- Compound gear next to the motor in a servo: 50:9 from the motor's pinion, then 10:39 to the next wheel.
- Datum: underside of its large wheel, on the axis. It turns on a fixed 1.2 mm steel pin.
- Driver: brass, module 0.2, 9 teeth, shift 0.45, 20°, tip diameter 2.36, centre 5.88 away, from −0.15 to 1.05.
- Driven wheel: module 0.25, 39 teeth, no shift, 20°, tip diameter 10.25, centre 6.225 away on the same side, from 2.35 to 3.65.
- Below: a deck at −0.25 and a 2.7 mm boss round the pin, top at 1.25. Above: the next gear at 3.95.
- Side walls 10.5 mm apart.
- Load at stall: 7.6 N at the driven wheel. About 3,600 rpm, greased, humid air.
- Yearly need: 100,000.

Ten teeth of module 0.25 round a 1.23 mm bore leave only 0.42 mm of plastic under the tooth roots. A glass-filled grade would not fill that rim well, so this gear is unfilled acetal (POM). The pinion's teeth keep their full thickness. At stall the motor's 2 N mm becomes 11.1 N mm at this gear, or 9.6 after about 14% friction, which is 7.6 N at the pinion's 1.27 mm rolling radius. The teeth then bear an estimated 51 to 58 MPa. Plain PA6 bears only about 45 when moist, and would be overloaded by 13 to 29%. Acetal yields at about 65 MPa and hardly takes up water, which leaves 12 to 27% in hand at room temperature, and less in a warm servo. That margin is thin, so the teeth must still be tested at stall, with the servo warm. The mould must allow for acetal's shrinkage of about 2%.

The wheel has 50 teeth, is 10.18 mm across and 0.9 mm thick. A 4.6 mm hub lifts the pinion to its mate. The wheel is hollow underneath, so the gear rests on the boss with 0.05 mm of play and clears the deck. A 1.9 mm nose on top keeps the thrust face small and off the teeth.

Three pin gates round the axis fill the wheel evenly. They sit in 0.2 mm dimples, so their stubs cannot touch the deck. Backlash is left for heat, moulding tolerances and the swelling of the driven wheel, which is nylon; the acetal itself hardly swells.

The part in FreeCAD (millimetres):

```python
"""First gear, in unfilled acetal (POM)."""

import math
import FreeCAD as App
import Part
from FreeCAD import Vector

inner_r = 0.3
lead_in = 0.15
stages = [(0.2, 9, 50, 0.45, -0.55, 20), (0.25, 10, 39, 0.4, 0, 20), (0.3, 9, 32, 0.45, -0.2, 20), (0.45, 8, 21, 0.3, -0.3, 25)]
backlash = [(0.06, 0.12), (0, 0.12), (0.07, 0.03), (0.03, 0.07)]  # in modules, off the teeth of pinion and wheel; the nylon gears swell into it
root_room, pinion_topping, root_round = 0.25, 0.05, 0.5  # in modules
motor_root_room = 0.4  # in modules: the motor's pinion has deep fine-pitch roots
centres = [m * ((pinion + wheel) / 2 + pinion_shift + wheel_shift) for m, pinion, wheel, pinion_shift, wheel_shift, _ in stages]
wheel_z = [15.95, 18.3, 19.9, 22.4]  # underside of each wheel
wheel_t = [0.9, 1.3, 2.2, 3.9]  # face widths
end_play = 0.05
tip_room = 0.15
middle_pin_d = 1.2
bore_play = 0.03
middle_bore = middle_pin_d + bore_play
first_hub_d, first_hub_h = 4.6, 2.05
nose_d, nose_h = 1.9, 0.15  # plain thrust faces on the pinions of the first and second gear
gate_r, gates, dimple_d, dimple_depth = 2.6, 3, 1.3, 0.2  # each gear has a ring of pin gates, sunk into its underside
deck_boss_d, deck_boss_z = 2.7, 17.2


def polar(radius, angle):
    return Vector(radius * math.cos(angle), radius * math.sin(angle), 0)


def spline(points):
    curve = Part.BSplineCurve()
    curve.interpolate(points)
    return curve.toShape()


def tip_radius(stage, pinion=False):
    m, z_pinion, z_wheel, pinion_shift, wheel_shift, _ = stages[stage]
    return m * (z_pinion / 2 + 1 + pinion_shift - pinion_topping if pinion else z_wheel / 2 + 1 + wheel_shift)


def teeth(stage, z, facing, pinion=False):
    """Involute teeth of one stage, with fully rounded roots. A pinion turns a tooth, a wheel a gap, to its mate at the angle facing."""
    m, z_pinion, z_wheel, pinion_shift, wheel_shift, pressure_angle = stages[stage]
    count, shift = (z_pinion, pinion_shift) if pinion else (z_wheel, wheel_shift)
    thinning = backlash[stage][0 if pinion else 1]
    alpha, pitch = math.radians(pressure_angle), 2 * math.pi / count
    base_r, tip_r = m * count / 2 * math.cos(alpha), tip_radius(stage, pinion)
    root_r = centres[stage] - tip_radius(stage, not pinion) - m * (motor_root_room if pinion and stage == 0 else root_room)
    at_base = (math.pi / 2 + 2 * shift * math.tan(alpha) - thinning) / count + math.tan(alpha) - alpha
    first, last = (math.sqrt(max((r / base_r) ** 2 - 1, 0)) for r in (root_r + m * root_round, tip_r))
    rolls = [first + (last - first) * math.sqrt(k / 4) for k in range(5)]
    flank = [(base_r * math.hypot(1, t), at_base - t + math.atan(t)) for t in rolls]
    edges = []
    for k in range(count):
        a = math.radians(facing) + (k if pinion else k + 0.5) * pitch
        rising = [polar(r, a - half) for r, half in flank]
        falling = [polar(r, a + half) for r, half in reversed(flank)]
        edges += [
            spline(rising),
            Part.Arc(rising[-1], polar(tip_r, a), falling[0]).toShape(),
            spline(falling),
            Part.Arc(falling[-1], polar(root_r, a + pitch / 2), polar(flank[0][0], a + pitch - flank[0][1])).toShape(),
        ]
    return Part.Face(Part.Wire(edges)).translated(Vector(0, 0, z))


def dimples():
    """The hollows in a wheel's underside that keep the stubs of its gates off its neighbours."""
    return [
        Part.makeCone(dimple_d / 2, dimple_d / 2 - dimple_depth, dimple_depth, polar(gate_r, k * 2 * math.pi / gates))
        for k in range(gates)
    ]


def rims(part, diameter, height):
    """The round edges of that diameter at that height."""
    rounds = [e for e in part.Edges if isinstance(e.Curve, Part.Circle)]
    return [e for e in rounds if abs(2 * e.Curve.Radius - diameter) < 0.012 and abs(e.Curve.Center.z - height) < 1e-3]


top, seat = wheel_z[2] - end_play - wheel_z[0], deck_boss_z + end_play - wheel_z[0]

gear = teeth(0, 0, 180).extrude(Vector(0, 0, wheel_t[0]))
gear = gear.fuse(Part.makeCylinder(first_hub_d / 2, first_hub_h)).removeSplitter()
gear = gear.makeFillet(inner_r, rims(gear, first_hub_d, wheel_t[0]))

pinion = teeth(1, first_hub_h, 180, pinion=True).extrude(Vector(0, 0, top - nose_h - first_hub_h))
nose = Part.makeCylinder(nose_d / 2, top)
gear = gear.fuse([pinion, nose]).removeSplitter()

gear = gear.cut(Part.makeCylinder(deck_boss_d / 2 + tip_room, seat))
gear = gear.cut(dimples())
gear = gear.cut(Part.makeCylinder(middle_bore / 2, top + 2, Vector(0, 0, -1)))
gear = gear.makeChamfer(lead_in, rims(gear, middle_bore, seat))

result = gear
Part.show(result)
```
